- Keeps a toothed belt from running off its pulley; one at each end of two pulleys, 1,600 a year.
- Pulley: 29.8 mm over the teeth. Each end has a round seat 25.96 mm across and 1.5 mm long, of which the pulley needs the outer 0.5 mm for its rim, which is rolled out over the flange and holds it.
- The belt is 15 mm wide in a 16 mm space, and its back runs at 32.3 mm diameter.
- Around one pulley a fixed plate leaves an opening of 37 mm.
- 6,000 rpm, light side rubbing, indoors.

The seat leaves 1 mm of length, so the flange is a 1 mm ring. Its 26 mm bore slips on with 0.04 mm of play.

The outside has to lie between the belt's back at 32.3 mm and the opening at 37 mm. At 35 mm the flange stands 1.35 mm above the belt and keeps 1 mm from the plate.

The face toward the belt is flat up to 30.8 mm, so it rests squarely against the ends of the teeth. From there it falls back by 0.3 mm to the rim, which leads a wandering belt in instead of catching its edge.

Boring 6061-T6 tube and parting off rings makes it in one chucking, with no press tool. A 2 mm parting blade turns twice the ring's length into chips, but that is only 2.3 g of aluminium. Tumbling takes off the burrs that would cut the belt.

The part in FreeCAD (millimetres):

```python
"""Pulley flange."""

import FreeCAD as App
import Part
from FreeCAD import Vector

PULLEY_D = 29.8
FLANGE_D = 35
FLANGE_SEAT_D = 26
FLANGE_T = 1
FLANGE_FLARE = 0.3


def turned(corners):
    """Revolves corners (diameter, z) about Z."""
    points = [Vector(d / 2, 0, z) for d, z in corners]
    face = Part.Face(Part.makePolygon(points + points[:1]))
    return face.revolve(Vector(0, 0, 0), Vector(0, 0, 1), 360)


FLANGE_FACE = [(PULLEY_D + 1, FLANGE_T), (FLANGE_D, FLANGE_T - FLANGE_FLARE)]

flange = turned([(FLANGE_SEAT_D, 0), (FLANGE_SEAT_D, FLANGE_T), *FLANGE_FACE, (FLANGE_D, 0)])

result = flange
Part.show(result)
```
